The upper cover of an outdoor patrol robot is built as two halves; this is the right one. Datum: the robot's middle plane, its centre in plan, and the ground.

1. It is bonded to the left half on the middle plane, and to a collar below, 406 x 598 mm at 684 high.
2. It encloses a mast reaching 97 mm sideways and 1,090 high. Two M5 bolts hold its back to the mast, 81 from the middle, at 821 and 1,021 high.
3. The roof, about 1,213 high, carries a light bar's M12 stud, 98 out and 100 behind centre. An M4 screw holds the bar's foot at the roof's rear edge, 111 out.
4. A display reaches in through the front, 108 out from the middle, centred 967 high. It sits in a dark face, and a brow above that carries a camera and microphones, whose leads need a second opening. Face and brow lie on sponge seals, and four 3.5 mm screws from inside hold them to this half.
5. A camera in the side and a stop button in the back have M22 bodies.
6. A hand must reach the mast through the side: 90 x 180 clear, closed by a door.
7. Cooling air enters low in front and leaves at the back. A duct bonded in behind the inlets drains off the rain, and a tray bonded to the back covers the outlets.
8. Rain, sun, and a 200 N push at the roof. 60 a year.

At 60 a year a shell over half a metre high suits vacuum forming: one hollow tool and ABS with a 3 mm wall. The seam on the middle plane lets it leave the tool sideways, so front, roof and back all fall away from the seam by 1.5°.

The side leans in 6.5°, the back 12.6° and the front 25.5°, which narrows the shell toward the roof while it still clears the mast. The front is a 620 mm crown, and edges are rounded 18 to 48 mm so that the sheet isn't drawn into sharp corners. Where the scoop's floor runs out into the back, it turns by about 77° over some 420 mm, and with a sharp edge the sheet would thin there, so that edge has a 5 mm radius. The radius stops 3 mm short of the scoop's two ends; from there the toolmaker blends it by hand up the short edges that climb to the side. It takes about 4 mm of the flat floor on which the door's rear rim stands, so the door's designer is asked to move the door's rear edge 5 mm forward; its seal and hooks can stay where they are. A scoop 14 mm deep stiffens the flat side and gives the door a recessed seat.

All openings are routed or drilled after forming: the doorway, the display's opening, 8 mm high inlet slots low in front and side, and six 25 mm air outlets in the back. Camera and button get 22.5 mm holes. It is painted after bonding, which also hides the filled seam.

The part in CadQuery (millimetres):

```python
"""Right body half."""

import math
import cadquery as cq

WALL = 3  # formed and printed covers
DRAFT = 1.5  # of the formed covers, in hollow tools
BOND = 0.1
SEAM_BOND = 0.15
ROUTER_ANGLE = 45
BODY_Z, ROOF_Z = 684, 1213
FACE_LEAN, SIDE_LEAN, REAR_LEAN = 25.5, 6.5, 12.6
FACE_CROWN, FACE_PROUD = 620, 18
BODY_R, BROW_R, NAPE_R = 18, 48, 22
FACE = cq.Plane((0, -254, 802), (1, 0, 0), (0, -math.cos(math.radians(FACE_LEAN)), math.sin(math.radians(FACE_LEAN))))
SIDE = cq.Plane((196, 0, 690), (0, 1, 0), (math.cos(math.radians(SIDE_LEAN)), 0, math.sin(math.radians(SIDE_LEAN))))
REAR = cq.Plane((0, 287, 690), (-1, 0, 0), (0, math.cos(math.radians(REAR_LEAN)), math.sin(math.radians(REAR_LEAN))))
SCOOP = [(-66, 112, 30), (26, 34, 30), (330, 14), (230, 482), (84, 440, 20), (62, 418, 20)]
SCOOP_FLOOR = [(-2, 132, 14), (56, 71, 14), (330, 32), (230, 468), (104, 416, 10), (93, 404, 10)]
SCOOP_DEPTH = 14
SCOOP_EDGE_R = 5  # where the scoop's floor runs out into the back
DOORWAY = [(42, 192, 14), (130, 87, 14), (243, 70, 14), (167, 405, 14), (111, 388, 14)]
DOOR_SCREW_AT = (58, 125.5)
SIDE_CAMERA_AT = (103, 489)
PANEL_HOLE = 22.5
VENT_Z, VENT_PITCH, VENT_H, VENT_R, VENT_ROWS = 698, 12, 8, 3.5, 4
FRONT_VENTS, SIDE_VENTS, SIDE_VENT_DEPTH = [(-8, 54), (60, 161)], (-280, -186), 27
FACE_OPENINGS = [(114, 60, 275), (52, 362, 448)]  # half width, from and to
FACE_SCREWS, BROW_SCREWS, ROOF_SCREW_AT = [(130, 80), (100, 312)], [(90, 385)], (70, 30)
BACK_BOLTS, BACK_BOLT_X, BACK_BOLT_HOLE = (135, 340), 81, 7
REAR_CAMERA_AT = (45, 488)
OUTLET_D = 25
OUTLET_X = (18, 50)
OUTLET_V = (305, 337, 369)
LIGHT_BAR_Y = 100
BAR_FOOT_X = 98
FOOT_LUG_AT = (111, 16)


def tan(degrees):
    return math.tan(math.radians(degrees))


def shift(x, y, z=0):
    return cq.Location((x, y, z))


def turn(axis, degrees):
    return cq.Location((0, 0, 0), axis, degrees)


def position(place):
    return cq.Vector(place.toTuple()[0])


def oblong(width, length, r=0, at=(0, 0)):
    return [(at[0] + a * width / 2, at[1] + b * length / 2, r) for a, b in ((-1, -1), (1, -1), (1, 1), (-1, 1))]


def inset(corners, by):
    """An anticlockwise outline moved inward; its radii keep their centres where they can."""
    moved = []
    for before, (x, y, *r), after in zip([corners[-1], *corners], corners, [*corners[1:], corners[0]]):
        a = cq.Vector(x - before[0], y - before[1]).normalized()
        b = cq.Vector(after[0] - x, after[1] - y).normalized()
        scale = by / (1 + a.dot(b))
        radius = max(r[0] - math.copysign(1, a.cross(b).z) * by, 1) if r and r[0] else 0
        moved.append((x - (a.y + b.y) * scale, y + (a.x + b.x) * scale, radius))
    return moved


def region(corners):
    """The face inside corners (x, y) or (x, y, radius)."""
    points = [cq.Vector(corner[0], corner[1], 0) for corner in corners]
    face = cq.Face.makeFromWires(cq.Wire.makePolygon(points, close=True))
    for x, y, *r in corners:
        if r and r[0]:
            face = face.fillet2D(r[0], [min(face.Vertices(), key=lambda v: math.dist((v.X, v.Y), (x, y)))])
    return face


def prism(corners, start, end, on):
    """Extrudes an outline at a place from one level to another."""
    return cq.Solid.extrudeLinear(region(corners), cq.Vector(0, 0, end - start)).moved(on * shift(0, 0, start))


def taper(levels, on):
    """Lofts through (level, outline) pairs at a place."""
    return cq.Solid.makeLoft([region(corners).outerWire().moved(on * shift(0, 0, offset)) for offset, corners in levels], True)


def drafted(plane, sign):
    """A plane through the middle seam that falls away by the draft on the left side."""
    return cq.Plane(cq.Location(plane) * turn((0, 1, 0), sign * DRAFT))


ROOF = drafted(cq.Plane((0, 0, ROOF_Z), (1, 0, 0), (0, 0, 1)), 1)
NAPE = drafted(REAR, -1)
CROWN_SHIFT = FACE_CROWN * tan(DRAFT)


def on_front(x, v):
    """The place on the white front, at +x, whose z axis points out of it."""
    angle = math.degrees(math.asin((x + CROWN_SHIFT) / FACE_CROWN))
    return cq.Location(FACE) * shift(-CROWN_SHIFT, v, -FACE_PROUD - FACE_CROWN) * turn((0, 1, 0), angle) * shift(0, 0, FACE_CROWN)


def hull(wall=0, past=0):
    """The left half of the upper body, less wall, with the scoop of its side door."""
    crown = (
        cq.Workplane(cq.Plane(cq.Location(FACE) * turn((1, 0, 0), -90)))
        .workplane(offset=-600)
        .moveTo(-CROWN_SHIFT, FACE_PROUD + FACE_CROWN)
        .circle(FACE_CROWN - wall)
        .extrude(1500)
    )
    body = (
        cq.Workplane("XY", origin=(-past, -400, BODY_Z - past))
        .box(400, 800, ROOF_Z + 10 - BODY_Z + past, centered=False)
        .intersect(crown)
    )
    for plane in (SIDE, NAPE, ROOF):
        body = body.cut(cq.Workplane(plane).workplane(offset=-wall).rect(2000, 2000).extrude(500))
    body = body.faces(">Z").edges("<Y").fillet(BROW_R - wall)
    body = body.faces(">Z").edges(">Y").fillet(NAPE_R - wall)
    body = body.faces(">X").edges("not <Z").fillet(BODY_R - wall)

    grow = -wall * tan(20)
    levels = [(-SCOOP_DEPTH - wall, inset(SCOOP_FLOOR, grow)), (-wall, inset(SCOOP, grow)), (10, inset(SCOOP, grow))]
    body = body.cut(taper(levels, cq.Location(SIDE)))

    along_side = body.faces(cq.selectors.ParallelDirSelector(SIDE.zDir)).vals()
    floor = min(along_side, key=lambda face: face.Center().dot(SIDE.zDir))
    edge = max(floor.Edges(), key=lambda e: e.Length())
    foot, head = sorted((edge.startPoint(), edge.endPoint()), key=lambda end: end.z)
    upright = cq.Plane(foot, SIDE.zDir, head - foot)
    if wall > 0:  # fills the wall's inner corner where the scoop runs out into the back
        return body.cut(cq.Workplane(upright).polygon(4, 2.2).extrude(edge.Length()))
    # rounds the outer edge there; x points out of the floor and y out of the back, and the cutter's straight sides stay just clear of both
    r = SCOOP_EDGE_R
    corner = [(0.02, -r), (3, -r), (3, 3), (-r - 0.2, 3), (-r - 0.2, 0.55), (0.02, 0.55, r)]
    return body.cut(prism(corner, 3, edge.Length() - 3, cq.Location(upright)))


def nape_centre(x):
    """The point at x on the axis of the round between the roof and the back."""
    roof, nape, across = ROOF.zDir, NAPE.zDir, cq.Vector(1, 0, 0)
    total = (
        nape.cross(across) * (ROOF.origin.dot(roof) - NAPE_R)
        + across.cross(roof) * (NAPE.origin.dot(nape) - NAPE_R)
        + roof.cross(nape) * x
    )
    return total * (1 / roof.dot(nape.cross(across)))


VENT_LEVELS = [VENT_Z + k * VENT_PITCH for k in range(VENT_ROWS)]
DOOR_FLOOR = cq.Location(SIDE) * shift(0, 0, -SCOOP_DEPTH)
ROOF_SCREW = cq.Location(ROOF) * shift(*ROOF_SCREW_AT)
FRONT_SCREWS = [on_front(*at) for at in FACE_SCREWS + BROW_SCREWS] + [ROOF_SCREW]
BAR_STUD = cq.Location(ROOF) * shift(BAR_FOOT_X, LIGHT_BAR_Y)
FOOT_PLACE = cq.Location(position(BAR_STUD))
NAPE_EDGE = cq.Plane(nape_centre(FOOT_LUG_AT[0]), NAPE.zDir.cross(ROOF.zDir), ROOF.zDir)
LUG_BOLT = cq.Location(NAPE_EDGE) * turn((1, 0, 0), -FOOT_LUG_AT[1]) * shift(0, 0, NAPE_R)
NAPE_HOLE = cq.Location(NAPE) * shift(-REAR_CAMERA_AT[0], REAR_CAMERA_AT[1])
OUTLETS = [cq.Location(NAPE) * shift(-x, v) for x in OUTLET_X for v in OUTLET_V]
ROUTER_VIEW = cq.Plane(cq.Location(FACE) * turn((0, 1, 0), ROUTER_ANGLE))  # a half leans in its cradle, so the front vents run through the wall aslant


def routed(outline):
    """An outline on the white front, in x and up the slope, as the router sees it: its corners, and their levels."""
    points = [ROUTER_VIEW.toLocalCoords(position(on_front(x, v))) for x, v, _ in outline]
    return [(point.x, point.y, corner[2]) for point, corner in zip(points, outline)], [point.z for point in points]


def front_vents():
    up_slope = lambda x, z: (z - position(on_front(x, 0)).z) / math.cos(math.radians(FACE_LEAN))
    slots = [oblong(x1 - x0, VENT_H, VENT_R, ((x0 + x1) / 2, z)) for z in VENT_LEVELS for x0, x1 in FRONT_VENTS]
    return [routed([(x, up_slope(x, z), r) for x, z, r in slot]) for slot in slots]


def side_vents():
    """On the side plane; their ends follow the lean of the front."""
    y0, y1 = SIDE_VENTS
    return [oblong(y1 - y0, VENT_H, VENT_R, ((y0 + y1) / 2 + (z - VENT_Z) * tan(FACE_LEAN) * 0.8, z - SIDE.origin.z + 1)) for z in VENT_LEVELS]


def face_openings():
    return [routed([(-20, v0, 10), (half, v0, 10), (half, v1, 10), (-20, v1, 10)]) for half, v0, v1 in FACE_OPENINGS]


def body_holes():
    """(place, diameter) of the drilled holes of a half, as they lie on the left one."""
    found = [(cq.Location(SIDE) * shift(*SIDE_CAMERA_AT), PANEL_HOLE), (FOOT_PLACE, 12.5), (LUG_BOLT, 4.5)]
    found += [(DOOR_FLOOR * shift(*DOOR_SCREW_AT), RIVET_NUT_D)] + [(place, 4) for place in FRONT_SCREWS]
    found += [(place, BACK_BOLT_HOLE) for place in back_bolt_places()] + [(place, OUTLET_D) for place in OUTLETS]
    return found + [(NAPE_HOLE, PANEL_HOLE)]


def back_bolt_places():
    return [cq.Location(NAPE) * shift(-BACK_BOLT_X, v) for v in BACK_BOLTS]


def body_shell():
    """The seam between the halves is filled before painting."""
    kept = cq.Workplane("XY", origin=(SEAM_BOND / 2, -400, BODY_Z + BOND)).box(400, 800, 600, centered=False)
    half = hull().cut(hull(WALL, 2)).intersect(kept)
    for outline, levels in front_vents() + face_openings():
        half = half.cut(prism(outline, min(levels) - 12, max(levels) + 12, cq.Location(ROUTER_VIEW)))
    for outline in side_vents():
        half = half.cut(prism(outline, -SIDE_VENT_DEPTH, 2, cq.Location(SIDE)))
    half = half.cut(prism(DOORWAY, -WALL - 2, 2, DOOR_FLOOR))
    drills = [cq.Solid.makeCylinder(d / 2, WALL + 4).moved(place * shift(0, 0, -WALL - 2)) for place, d in body_holes()]
    return half.cut(cq.Workplane().newObject(drills))


def make_right_body_half():
    return body_shell().mirror("YZ")


RIVET_NUT_D = 7

result = make_right_body_half()
```
